A swinging reel arm is locked by a pawl behind it, and the pawl turns on this part. The arm is a steel sheet, 1.5 mm thick, with a 3.5 mm hole. The pawl is hardened steel, 2 mm thick with a 5.00 mm bore; a loose shim, 0.5 mm thick with the same bore, keeps it off the arm.

From the arm's back to the limit of the feeder's slot there is 3.2 mm. With the arm raised and a full reel on it, the pawl pushes on its pivot with about 70 N. It swings 12° each time the arm is moved, and must never bind or come loose. One goes into each of 4,000 feeders a year.

There is no depth behind the pawl for a screw head, so the pivot is a shouldered rivet with a flat head only 0.5 mm thick and 7.5 mm across.

The bearing part is 4.92 mm in diameter, 0.08 mm under the pawl's bore. It is 2.7 mm long, while pawl and shim measure 2.5 mm. The shoulder stops on the arm when the rivet is set, so 0.2 mm of end play always remains and riveting cannot pinch the pawl. With its head, the rivet fills exactly the 3.2 mm available.

A 3.5 mm tail passes through the arm and is riveted over at the front, to 5.2 mm across. That section is the weakest: 70 N at the pawl's middle, 1.6 mm from the arm, gives about 27 MPa. I turn it from 304 stainless, which is ductile enough to form the tail cold. The model shows the tail already set. It is turned straight, 3.45 mm in diameter and 3.1 mm long from the shoulder, so that it passes the hole; the 1.6 mm that then stands out in front holds the 14.5 mm³ of the riveted end and the 0.4 mm³ that fills the hole.

The model, in FreeCAD:

```python
"""Pawl rivet, drawn as set in the arm. z = 0 is the outer face of its head; the arm's back is at z = 3.2."""

import FreeCAD as App
import Part
from FreeCAD import Vector

RUN = 0.04
NECK = 3
ARM_GAP = 0.2
ARM_T = 1.5
ARM_W = NECK + ARM_GAP
ARM_FACE = ARM_W + ARM_T
PAWL_BORE = 5
RIVET_D, RIVET_HEADS = 3.5, ((7.5, 0.5), (5.2, 0.8))


def turning(section):
    """A section of (radius, z) corners revolved about z."""
    corners = [Vector(r, 0, z) for r, z in section]
    face = Part.Face(Part.makePolygon([*corners, corners[0]]))
    return face.revolve(Vector(0, 0, 0), Vector(0, 0, 1), 360)


def rivet_shank():
    """The section of the pawl's rivet from its head to the face of the arm."""
    (head, head_t), r = RIVET_HEADS[0], (PAWL_BORE - 2 * RUN) / 2
    return [(0, 0), (head / 2, 0), (head / 2, head_t), (r, head_t), (r, ARM_W), (RIVET_D / 2, ARM_W), (RIVET_D / 2, ARM_FACE)]


tail, tail_t = RIVET_HEADS[1]

result = turning([*rivet_shank(), (tail / 2, ARM_FACE), (tail / 2 - 0.4, ARM_FACE + tail_t), (0, ARM_FACE + tail_t)])
Part.show(result)
```
